- Job: pass the front load of a hand cart from a chassis beam down to the thrust washer on which the front axle steers.
- Datum: the collar's lower face, square to the steering axis.
- Above: the flat underside of a steel box beam with 1.2 mm walls. It crosses the axis 7.1 mm above the datum and is tilted 2.2° fore and aft. The collar is fixed to it.
- Through the middle: a fixed steel stud, 15.875 mm in diameter.
- Below: a nylon washer, 30 mm outside, 17 mm bore, which turns up to 150° each way.
- Load: 590 N along the axis, with a margin of 1.5.
- Outdoor use, with grease on the stud.
- Yearly number: 30,000.

The tilt between beam and washer is taken up in this piece: one end is sawn square, the other mitred 2.2°. The washer then sees a face square to the stud.

It is S235 tube, 26 mm outside with a 3 mm wall, 7.1 mm high on the axis. The 20 mm bore clears the stud by 2 mm all round. The ring from 20 to 26 mm lies wholly within the washer's 17 to 30 mm, so all of it bears on nylon: 590 N over 217 mm² is 2.7 MPa on average, or 4.1 MPa at 1.5 times, which is light for nylon.

The mitred end is welded to the beam. Tumbling takes off the saw burrs, which would otherwise cut the washer.

CAD program (OpenSCAD, mm):

```openscad
// Steering collar. Its top is mitred to the cross member.

$fn = 96;

FLOOR = -14;  // underside of the tub, top of the cross members
FRONT_X = -382;  // front axle
FRONT_Z = -190;
REAR_X = 135;  // rear axle
REAR_Z = -170;
RAKE = atan2(REAR_Z - FRONT_Z, REAR_X - FRONT_X);  // lowered, the chassis slopes back by so much; the steering axis leans forward in it, and so stands upright
CROSS = 40;
COLLAR_D = 26;
COLLAR_T = 3;
COLLAR_Z = -61;
COLLAR_H = (FLOOR - CROSS - FRONT_Z) / cos(RAKE) + FRONT_Z - COLLAR_Z;

// A length of tube, standing on z = 0.
module make_ring(outer, bore, length) {
    linear_extrude(length)
        difference() {
            circle(d = outer);
            circle(d = bore);
        }
}

module above() {
    translate([0, 0, COLLAR_H])
        rotate([0, RAKE, 0])
            translate([-COLLAR_D, -COLLAR_D, 0])
                cube([2 * COLLAR_D, 2 * COLLAR_D, 2 * COLLAR_H]);
}

module collar() {
    difference() {
        make_ring(COLLAR_D, COLLAR_D - 2 * COLLAR_T, 2 * COLLAR_H);
        above();
    }
}

collar();
```
